This small wheel guides a 1.6 mm stainless cable round a corner; nine in each machine guide the 1.2 mm grip cable instead. There are 96 in a machine, 3,840 a year, so keep it simple.

It runs on a shielded bearing with an 8 mm bore, 22 mm outside. The bearing's outer ring is 6 mm wide and its inner ring 7 mm. Up to eleven wheels sit side by side on one axle with their inner rings touching, and neighbours may turn in opposite directions. The middle of the cable must run 14.0 mm from the axle's centre. Some cables arrive about 6° out of the wheel's plane, and one up to 9.5° when the operator's arm is indexed 30° sideways.

The cable can pull 530 N and wrap half a turn, so the wheel sees up to 1,060 N. It turns slowly, and light wheels make the handle feel better.

Aluminium keeps the inertia down and turns fast, which counts at 3,840 a year. Groove and bearing seat are cut in one chucking, so they run true to each other; the back is only faced and chamfered.

The groove's floor is 26.4 mm in diameter, which puts the middle of a 1.6 mm cable at 14.0 mm. The 1.2 mm grip cable lies 0.2 mm deeper, at 13.8 mm. That changes its length by less than 1 mm as the arms swing, which is little against the grip's stroke of 32 mm. The rim is 31 mm and rises 0.7 mm above the cable. The flanks lean 30°, so a cable that comes in 6° or even 9.5° askew lies against a slope and not an edge; it would take about 14° to reach the edge.

The wheel is 6.7 mm wide on a 7 mm pitch, and neighbours pass with 0.3 mm between them. The bore is plain, without a shoulder: 0.025 mm of interference holds the bearing, with 2.2 mm of metal left under the groove.

The part in build123d (millimetres):

```python
"""Idler."""

import math
from functools import cache
from build123d import *

LANE, CABLE_D = 7, 1.6  # 7 x 49 stainless wire rope, set to 130 N
HEAVY_LANE, RETURN_D = 12, 3  # a 7 x 49 return rope holds against all the cables of a telescope
IDLER_R = 14
RETURN_PULLEY_R = 24
HEAD_PULLEY_R = 35
AXLE_D = 8
PULLEY_BEARING = (AXLE_D, 22, LANE)
HEAVY_BEARING = (12, 32, HEAVY_LANE)
PULLEY_FIT = 0.025


def outline(*corners):
    """A sketch through corners (u, v) or (u, v, radius)."""
    with BuildSketch() as sketch:
        Polygon(*[c[:2] for c in corners], align=None)
        for u, v, r in (c for c in corners if len(c) > 2):
            fillet(sketch.vertices().sort_by_distance((u, v, 0))[0], r)
    return sketch.sketch


def turned(*corners, lead=0.5):
    """Revolves corners (r, z), listed counter-clockwise, about z. Square outside corners get a lead-in chamfer; a third number sets another size."""
    points = []
    for before, here, after in zip(corners[-1:] + corners[:-1], corners, corners[1:] + corners[:1]):
        p, size = Vector(*here[:2]), here[2] if len(here) > 2 else lead
        a, b = Vector(*before[:2]) - p, Vector(*after[:2]) - p
        square = abs(a.dot(b)) < 1e-6 and a.cross(b).Z < 0 and p.X > 0 and min(a.length, b.length) > 2.4 * size > 0
        points += [p + a.normalized() * size, p + b.normalized() * size] if square else [p]
    revolve(Plane.XZ * outline(*[(p.X, p.Y) for p in points]), axis=Axis.Z)


@cache
def make_pulley(r, bearing=PULLEY_BEARING, cable=CABLE_D, floor=1.3):
    """floor: the width of the groove's bottom; its flanks lean 30 degrees."""
    core, rim, half, bore = r - cable / 2, r + cable / 2 + 0.7, bearing[2] / 2 - 0.15, bearing[1] - PULLEY_FIT
    mouth = floor / 2 + (rim - core) * math.tan(math.radians(30))
    with BuildPart() as pulley:
        turned((bore / 2, -half, 0.3), (rim, -half), (rim, -mouth), (core, -floor / 2), (core, floor / 2), (rim, mouth), (rim, half), (bore / 2, half, 0.3), lead=0)
    return pulley.part


PULLEYS = {"Idler": (IDLER_R,), "Return pulley": (RETURN_PULLEY_R,), "Head pulley": (HEAD_PULLEY_R,), "Heavy pulley": (RETURN_PULLEY_R, HEAVY_BEARING, RETURN_D, 2)}

result = make_pulley(*PULLEYS['Idler'])
```
